- Braces the guide of a spring-loaded pallet stop, on its +x side.
- The guide is 5 mm sheet, 128 mm wide: an upright wall, and a shelf that reaches 39 mm forward from it. From z = -14 down, the wall has screw ears out to x = -84 and 84. The inside radius between wall and shelf is 5 mm.
- Datum: x from the stop's middle, y forward from the wall's front face, z from the shelf's underside.
- Below the shelf, and to be kept clear: a 15 mm spring at x = 46, y = 22; the stop's ear, out to x = 54 at y = 19 to 25, moving 34 mm down from the shelf; a wedge, x = -15 to 15, that runs out forward.
- On one of the two stops a 60 x 44 mm strike plate is welded to the cheek's front at y = 39, centred on x = 50, z = -56.
- Loads: 1,000 N forward on the shelf; 910 N rearward on the strike plate.
- Two per cart, 100 a year.

Without a brace, the shelf would draw the top of the wall forward and tip down when the pallet pushes the stop forward. A side plate at x = 56 to 60, welded to both shelf and wall, closes that corner. It sits 2 mm outside the stop's ear and 2.5 mm from the spring, and leaves 4 mm of shelf outside it for the weld. Its upper rear corner is cut off by 5 mm to clear the guide's inside radius.

The strike plate needs a face to land on, so the cheek turns inward at the front as a leg 36 mm high. The leg stops at x = 21, which leaves the wedge 6 mm. It lies in line with the shelf's front edge, so its push runs back through the side plate into the wall.

Both walls are one piece of 4 mm S235, laser-cut and bent once. It is welded to the guide and zinc plated with it, as paint would flake where the dock strikes.

CAD program (build123d, mm):

```python
"""Right stop cheek. MIG welded to the guide, whose top it braces against the pallet's blow. On one of the two stops it carries the strike plate.

Forward is -y here. The front face of the guide's wall is at y = -644, and the shelf's underside at z = 294."""

from build123d import *

GRID = 70
HALF = GRID / 2
PLATE_T = 3
CART_L = 8.5 * GRID
END = CART_L + HALF
STOP_BRACKET_T = 6
STOP_FACE = -END - PLATE_T - STOP_BRACKET_T  # rear face of the guide's wall
GUIDE_T = 5
GUIDE_FRONT = -END - 53
GUIDE_Z = 294
CHEEK_T, CHEEK_X, CHEEK_Z = 4, 60, (222, 258)
WEDGE_W = 30
WEDGE_GAP = WEDGE_W + 12
X, Y, Z = Vector(1, 0, 0), Vector(0, 1, 0), Vector(0, 0, 1)


def plane(axis, at):
    return {"X": Plane.YZ.offset(at), "Y": Plane.XZ.offset(-at), "Z": Plane.XY.offset(at)}[axis]


def raise_sketch(sketch, axis, lo, hi, mode):
    extrude(sketch, amount=hi - lo, dir={"X": X, "Y": Y, "Z": Z}[axis], mode=mode)


def prism(axis, lo, hi, corners, mode=Mode.ADD):
    """An outline of corners (u, v) or (u, v, radius)."""
    with BuildSketch(plane(axis, lo)) as outline:
        Polygon(*(c[:2] for c in corners), align=None)
        for c in corners:
            if len(c) > 2 and c[2]:
                fillet(outline.vertices().sort_by_distance(c[:2])[0], c[2])
    raise_sketch(outline.sketch, axis, lo, hi, mode)


def fold(axis, lo, hi, line, t, mode=Mode.ADD):
    """Bent sheet: line runs along one face, the metal lies to its left, and the inside radius is t."""
    near = [Vector(*p) for p in line]
    ways = [(b - a).normalized() for a, b in zip(near, near[1:])]
    left = [Vector(-w.Y, w.X) for w in ways]
    far = [p + (a + b) * (t / (1 + a.dot(b))) for p, a, b in zip(near, left[:1] + left, left + left[-1:])]
    turns = [0, *(1 if a.cross(b).Z > 0 else -1 for a, b in zip(ways, ways[1:])), 0]
    radius = {0: 0, 1: 2 * t, -1: t}
    prism(axis, lo, hi, [(p.X, p.Y, radius[k]) for p, k in zip(near, turns)] + [(p.X, p.Y, radius[-k]) for p, k in zip(far, turns)][::-1], mode)


back, open_to, (low, high) = STOP_FACE - GUIDE_T, GUIDE_FRONT + 2.5 * CHEEK_T, CHEEK_Z
with BuildPart() as cheek:
    fold("Z", low, high, [(WEDGE_GAP / 2, GUIDE_FRONT), (CHEEK_X, GUIDE_FRONT), (CHEEK_X, back)], CHEEK_T)
    prism("X", CHEEK_X - CHEEK_T, CHEEK_X, [(back, high), (back, GUIDE_Z - GUIDE_T), (back - GUIDE_T, GUIDE_Z), (open_to, GUIDE_Z), (open_to, high)])

result = cheek.part
```
